Background: a drone's arm folds down 85° at a hinge beside the body. This part is the arm's half of that hinge.

From the joint face on the arm's axis, x outward, z up, in mm:
- Pin: 4.96 diameter, across the arm at x −6, z −15.5, in a fork 28.2 wide with its roof at z −9.5. A 1 mm washer goes on each side.
- The body's knuckles have a 5.8 radius about the pin. Its stop face is at x 0, from z 10 to 19.5, 46 wide. A second stop ends the fold: it meets this part's joint face from 17.5 below the arm's axis downward, on both sides of the fork.
- Arm tube: 30 outside, starting at x 7.
- Latch: a lever 12 wide from x 5.9 to 20.4, and up to 30 wide beyond, on a 3 mm cross pin at x 15, z 22, reaching down to z 19.2 at the pin. Its 6 mm spring stands at x 31 on z 17.2.
- Leads: a flanged bush for an 18 mm hole at z 3; flange 20.6 × 2.7, grip 4.
- Load: 98 N upward at x 450.
- Outdoors, wet; 1,200 a year.

Thrust turns the arm about its pin with 98 × 0.456 = 44.7 N·m. The stop face takes this at least 25.5 mm above the pin, so pin and face carry up to 1,750 N. A 26 mm wide tongue takes the pin; the 3 mm walls beside its hole see 1,750 / (2 × 3 × 26) = 11 MPa.

Pin, stop face and tube bore must agree, so the part is milled from solid 6061-T6. The flange is 46 × 45 × 7 mm. It is counterbored 3 mm for the bush, which leaves the 4 mm that the bush grips. Its face passes the knuckles with 0.2 mm to spare.

The barrel holds 40 mm of tube in a 30.2 mm bore, for bonding, with a 2.4 mm wall. Flat ribs at its sides give thread for two M3 pegs. Two ears, 12.4 mm apart, carry the latch pin, and a 6.5 mm pocket seats the spring.

The model, in FreeCAD:

```python
"""Arm socket."""

import math
import FreeCAD as App
import Part
from FreeCAD import Vector

LEAD_IN = 0.5
HEAD_W = 46
PIVOT_X = -6
PIVOT_Z = -15.5
PIVOT_D = 5
FORK_R = 2.1
WAY_D, WAY_Z, WAY_RELIEF = 18, 3, (21, 3)  # cable way through the hinge, and its counterbore in the joint face
TUBE_D = 30
GRIP = 40
SLIP = 0.2  # play of drawn tube in its socket
BARREL_D, RIB_R, RIB_H, BLEND_R = 35, 19, 7, 5.2
PEG_X = (16,)
FLANGE_L, FLANGE_TOP, FLANGE_BOTTOM, FLANGE_R = 7, 23, -22, (14, 4)
SOCKET_L = FLANGE_L + GRIP
TONGUE_W, TONGUE_R = 26, 5.5
PLINTH_W, PLINTH_Z, EAR_END, EAR_TOP, EAR_GAP = 22, 18.2, 20, 25.5, 12.4
LATCH_X, LATCH_Z, LATCH_PIN = 15, 22, 3
SPRING_X = 31
SEAT_D = 6.5
SEAT_LOW = 17.2
SIGNS = (1, -1)


def polar(r, angle):
    return (r * math.cos(math.radians(angle)), r * math.sin(math.radians(angle)))


def box(x, y, z):
    """A block between limits; a single number is a width about the centre."""
    x, y, z = [v if isinstance(v, tuple) else (-v / 2, v / 2) for v in (x, y, z)]
    return Part.makeBox(x[1] - x[0], y[1] - y[0], z[1] - z[0], Vector(x[0], y[0], z[0]))


def bore(at, way, d, depth, lead_in=0):
    """The cutters of a hole whose mouth at a place looks along way."""
    down = Vector(*way) * -1
    cutters = [Part.makeCylinder(d / 2, depth, Vector(*at), down)]
    if lead_in:
        cutters.append(Part.makeCone(d / 2 + lead_in, d / 2, lead_in, Vector(*at), down))
    return cutters


def barrel_section(x):
    """A sleeve's section at x, with a flat rib for screws on each side and a plinth on top."""
    r, w = BARREL_D / 2, PLINTH_W / 2
    rib_y, rib_z = RIB_R, RIB_H / 2
    touch = math.degrees(math.atan2(rib_z, rib_y) + math.acos(r / math.hypot(rib_y, rib_z)))
    touch_y, touch_z = polar(r, touch)

    # the blend between barrel and plinth
    blend_y = w + BLEND_R
    blend_z = math.sqrt((r + BLEND_R) ** 2 - blend_y ** 2)
    blend = math.degrees(math.atan2(blend_z, blend_y))
    mid_y, mid_z = polar(BLEND_R, 180 + blend / 2)

    edges = []
    for s in SIGNS:
        def at(y, z):
            return Vector(x, s * y, z)

        edges += [
            Part.LineSegment(at(w, EAR_TOP), at(w, blend_z)).toShape(),
            Part.Arc(at(w, blend_z), at(blend_y + mid_y, blend_z + mid_z), at(*polar(r, blend))).toShape(),
            Part.Arc(at(*polar(r, blend)), at(*polar(r, (blend + touch) / 2)), at(touch_y, touch_z)).toShape(),
            Part.LineSegment(at(touch_y, touch_z), at(rib_y, rib_z)).toShape(),
            Part.LineSegment(at(rib_y, rib_z), at(rib_y, -rib_z)).toShape(),
            Part.LineSegment(at(rib_y, -rib_z), at(touch_y, -touch_z)).toShape(),
        ]
    edges.append(Part.Arc(Vector(x, touch_y, -touch_z), Vector(x, 0, -r), Vector(x, -touch_y, -touch_z)).toShape())
    edges.append(Part.LineSegment(Vector(x, -w, EAR_TOP), Vector(x, w, EAR_TOP)).toShape())
    return Part.Face(Part.Wire(Part.sortEdges(edges)[0]))


def sleeve_cuts(mouth, way, pegs):
    """Bore and side screws of a sleeve whose mouth at x = mouth looks along way."""
    cutters = bore((mouth, 0, 0), (way, 0, 0), TUBE_D + SLIP, GRIP, LEAD_IN)
    for x in pegs:
        cutters += bore((mouth - way * x, RIB_R, 0), (0, 1, 0), 3, 2 * RIB_R)
    return cutters


flange = box((0, FLANGE_L), HEAD_W, (FLANGE_BOTTOM, FLANGE_TOP))
for z, radius in zip((FLANGE_TOP, FLANGE_BOTTOM), FLANGE_R):
    corners = [e for e in flange.Edges
               if abs(e.Length - FLANGE_L) < 1e-4 and abs(e.CenterOfMass.z - z) < 1e-4]
    flange = flange.makeFillet(radius, corners)

barrel = barrel_section(FLANGE_L).extrude(Vector(GRIP, 0, 0))
tongue = box((PIVOT_X, 0), TONGUE_W, (PIVOT_Z - TONGUE_R, PIVOT_Z + TONGUE_R))
knuckle = Part.makeCylinder(TONGUE_R, TONGUE_W, Vector(PIVOT_X, -TONGUE_W / 2, PIVOT_Z), Vector(0, 1, 0))
socket = flange.multiFuse([barrel, tongue, knuckle]).removeSplitter()

fork = box((FLANGE_L, SOCKET_L), EAR_GAP, (PLINTH_Z, PLINTH_Z + EAR_TOP))
fork = fork.makeFillet(FORK_R, [e for e in fork.Edges if abs(e.Length - EAR_TOP) < 1e-4])

cutters = bore((PIVOT_X, TONGUE_W / 2, PIVOT_Z), (0, 1, 0), PIVOT_D, TONGUE_W, 0.3)
cutters.append(box((EAR_END, SOCKET_L), HEAD_W, (PLINTH_Z, EAR_TOP)))
cutters.append(box((0, SOCKET_L), EAR_GAP, (FLANGE_TOP, EAR_TOP)))
cutters.append(fork)
cutters += bore((SPRING_X, 0, PLINTH_Z), (0, 0, 1), SEAT_D, PLINTH_Z - SEAT_LOW)
cutters += bore((LATCH_X, PLINTH_W / 2, LATCH_Z), (0, 1, 0), LATCH_PIN - 0.02, PLINTH_W)  # press fit for the dowel
cutters += bore((0, 0, WAY_Z), (-1, 0, 0), WAY_D, FLANGE_L)
cutters += bore((0, 0, WAY_Z), (-1, 0, 0), *WAY_RELIEF, LEAD_IN)
cutters += sleeve_cuts(SOCKET_L, 1, PEG_X)
for cutter in cutters:
    socket = socket.cut(cutter)

result = socket.removeSplitter()
Part.show(result)
```
